This part joins a soft tyre to the drive shaft of a 4.2 kg cleaning robot. The tyre is 20 mm wide with a 57.4 mm bore and is to be stretched by about 3 %. From the wheel's mid plane outward, the steel shaft, a 6 mm hexagon, starts at 0 with an M3 thread in its end; a gear case begins at 11.5 mm with an opening 13.4 mm across, and a turning gear sleeve on the shaft begins at 13 mm. Torque reaches 0.6 N m, and one wheel may take the whole weight. Hair and grit must not find an easy way into the case. Two a robot make 120,000 a year.

The hub must pass 0.6 N m from a hexagon to a tyre, carry 41 N and guard the gap at the gear case. The loads are small, so injection-moulded ABS will do.

The rim is 59 mm across at its crown, which stretches the tyre by 2.8 %, and falls away slightly to both edges so that the mould can part there. A 2 mm web and six 1.6 mm ribs tie the rim to the centre.

The hexagon socket is 12.85 mm deep. It is 6.15 mm wide at its mouth and about 5.9 mm at its foot, so the shaft starts easily and ends tight. Only the inner 5 mm grips, so at 0.6 N m the pressure that the torque puts on its flats peaks near 20 MPa, about half the yield stress of ABS. An M3 screw, its head partly sunk in the web, holds the hub on.

The 11 mm boss reaches 1.35 mm into the case's opening and stops 0.15 mm short of the gear sleeve. Hair has to pass round that step to get in.

The model, in FreeCAD:

```python
"""Wheel hub."""

import math
import FreeCAD as App
import Part
from FreeCAD import Vector

DRAFT, CORE_DRAFT = 0.7, 0.55
BIG_CLEAR = 3.2
HEX = 6
ARM_X = 127
TYRE_WIDE = 20
TYRE_X = 115.5
RIM_D = 59


def polar(r, degrees):
    return (r * math.cos(math.radians(degrees)), r * math.sin(math.radians(degrees)))


def tan(degrees):
    return math.tan(math.radians(degrees))


def outline(points, level):
    """A closed wire through (x, y) corners."""
    corners = [Vector(x, y, level) for x, y in points]
    return Part.makePolygon(corners + corners[:1])


def rect(x0, x1, y0, y1, level):
    return outline([(x0, y0), (x1, y0), (x1, y1), (x0, y1)], level)


def hexagon(across, level):
    return outline([polar(across / math.sqrt(3), 60 * k) for k in range(6)], level)


def turn(profile):
    """Revolves an (r, z) profile about the upright axis."""
    points = [Vector(r, 0, z) for r, z in profile]
    section = Part.Face(Part.makePolygon(points + points[:1]))
    return section.revolve(Vector(0, 0, 0), Vector(0, 0, 1), 360)


def lead_in(d, level, way, size=0.4):
    """Chamfers the mouth of a bore; way is the direction in which the bore runs."""
    return Part.makeCone(d / 2 + size, d / 2 - 0.2, size + 0.2, Vector(0, 0, level), Vector(0, 0, way))


r, half, end = RIM_D / 2, TYRE_WIDE / 2, ARM_X - TYRE_X + 1.35
hub = turn([(0, -3.5), (r - 2.2, -3.5), (r - 2, -half), (r - 0.1, -half), (r, -2.5), (r - 0.2, half), (r - 2, half), (r - 2.3, -1.5), (5.7, -1.5), (5.5, end), (0, end)])

# Ribs, narrowing upwards by the draft
inset = (6 + 1.5) * tan(DRAFT)
rib = Part.makeLoft([
    rect(5, r - 1.5, -0.8, 0.8, -1.5),
    rect(5 + inset, r - 1.5 - inset, -0.8 + inset, 0.8 - inset, 6),
], True, True)
ribs = [rib.rotated(Vector(0, 0, 0), Vector(0, 0, 1), 60 * k) for k in range(6)]
hub = hub.multiFuse(ribs).removeSplitter()

# Hexagonal socket, narrowing downwards
socket = Part.makeLoft([
    hexagon(HEX + 0.15 - 2 * end * tan(CORE_DRAFT), 0),
    hexagon(HEX + 0.15, end),
], True, True)
hub = hub.cut(socket)

# Screw hole and its counterbore
hub = hub.cut(Part.makeCylinder(BIG_CLEAR / 2, 3.5, Vector(0, 0, -3.5)))
hub = hub.cut(Part.makeCylinder(6.2 / 2, 1.5, Vector(0, 0, -3.5)))
hub = hub.cut(lead_in(HEX + 0.6, end, -1))

result = hub.removeSplitter()
Part.show(result)
```
